The ram joins a plug's carrier to a miniature guide rail, so that a crank can push the plug into an outlet. With the ram out at the end of its stroke and the swing axis of the arm as datum, the carrier's 10.2 mm wide socket starts at y = −5.1 mm and has its floor at z = 123 mm, with two M4 screws on the centre line at y = 0 and 11 mm. The rail, 9 mm wide and 75 mm long, lies in the plane y = 16 mm, centred at z = 83 mm, with M3 holes at 53, 73, 93 and 113 mm. The stroke is 27 mm, with 4.4 mm of overtravel beyond it, and drawn in, nothing may come within 16 mm of the axis. In front of the ram, the push servo's case reaches to y = −6 mm. The outlet bears on the blades with 25 N at z = 210 mm, towards the rail. The crank's rod pushes on the carrier with 30 N, 34 mm to the side of the centre line. One a year.

The 25 N acts 87 mm beyond the carrier's joint: 2.2 N m, which the two M4 screws must hold. Tipping about the ram's edge on the rail side, the farther one pulls about 124 N. The rod's 30 N, 34 mm off centre, adds 1.0 N m sideways: tipping about the ram's flank, 5 mm from both screws, it pulls each with another 102 N, so the farther one bears about 226 N. That wants long threads, so they are tapped 13 mm deep.

A plain block of acetal serves, since the rail does the guiding. It mills and taps cleanly and weighs about 22 g. It is 10 mm wide, to fit the socket and back the rail's full width, and 21 mm deep, from y = −5 to 16 mm. Bending at the joint is near 6 MPa, about 3 MPa from each load, which acetal bears easily.

The block runs from z = 46 to 123 mm, so drawn in it stays 19 mm from the axis. Only three of the rail's four holes are used, tapped M3, 9 mm deep. A screw at 113 mm would run into the M4 thread at y = 11 mm.

The part in OpenSCAD (millimetres):

```openscad
// Ram. On its side: x here is the brief's y, y is the brief's z, and z runs across the width from one flank.

$fn = 96;
eps = 0.01;

CARRIER_Z = 121;
RAM_W = 10;
RAM_BACK = 16;
RAM_TAIL = 46;
RAM_SOCKET = 2;
RAM_SCREW_Y = [0, 11];
RAM_TAP = 13;
RAIL_TAP = 9;
RAM_TOP = CARRIER_Z + RAM_SOCKET;
RAIL_PITCH = 20;
RAIL_Z = 83;
RAIL_HOLES = [for (k = [0:3]) (k - 1.5) * RAIL_PITCH];
RAIL_SCREWS = [for (k = [0:2]) RAIL_HOLES[k]];

// A drilled hole, entering at the origin and going down.
module bore(d, depth) {
    translate([0, 0, -depth])
        cylinder(d = d, h = depth + eps);
}

// A tapped hole, its drill running 2 past the thread.
module tapped_hole(tap, d, tap_depth) {
    bore(tap, tap_depth);
    bore(d, tap_depth + 2);
}

module ram_outline() {
    translate([-RAM_W / 2, RAM_TAIL])
        square([RAM_W / 2 + RAM_BACK, RAM_TOP - RAM_TAIL]);
}

module ram() {
    difference() {
        linear_extrude(RAM_W)
            ram_outline();

        for (y = RAM_SCREW_Y)
            translate([y, RAM_TOP, RAM_W / 2])
                rotate([-90, 0, 0])
                    tapped_hole(tap = 4, d = 3.3, tap_depth = RAM_TAP);

        for (z = RAIL_SCREWS)
            translate([RAM_BACK, RAIL_Z + z, RAM_W / 2])
                rotate([0, 90, 0])
                    tapped_hole(tap = 3, d = 2.5, tap_depth = RAIL_TAP);
    }
}

ram();
```
